We need the filler for the joints between a chuck's expansion sleeve and its body. Both are H13 and are hardened from 1,030 °C in vacuum; the joints should form in that same run.

The sleeve has two lands of 36.98 mm, one 6 long and one 12 long, in a 37 mm seat. The radial gap is 0.010 to 0.026. Each land has a square groove 0.7 wide and 0.7 deep, so its floor is 35.58 across. The filler sits there while the sleeve is pushed home, and must not rub on the seat. One piece per groove makes 4,000 a year.

CuSn12 bronze is liquid at 990 °C, so it runs before the steel reaches its 1,030 °C hardening heat. As wire it can be coiled and cut off, with no tooling for the shape.

I choose 0.6 mm wire for the 0.7 groove. Lying on the groove's floor, the ring is 36.78 across outside, 0.1 a side below the land, and clears the seat on the way in. It covers 355 degrees; the open ends let it spring over the land.

One ring holds 32 mm³. The longer land, less groove and chamfer, needs about 22 mm³ at a middling gap of 0.018. At the widest gap it needs all 32, so there is no reserve there, and the leak test has to catch a starved joint. The same ring serves both lands.

The part in OpenSCAD (millimetres):

```openscad
// Braze ring.

$fn = 96;

SEAT_D = 37;
BRAZE_PLAY = 0.02;
LAND_D = SEAT_D - BRAZE_PLAY;
WIRE_D = 0.6;
WIRE_GROOVE = 0.7;
WIRE_ANGLE = 355;
WIRE_RING_R = LAND_D / 2 - WIRE_GROOVE + WIRE_D / 2;

// The ring as it is fitted; in the furnace it melts into the joint
module ring() {
    rotate_extrude(angle = WIRE_ANGLE, $fn = 288)
        translate([WIRE_RING_R, 0])
            circle(d = WIRE_D);
}

ring();
```
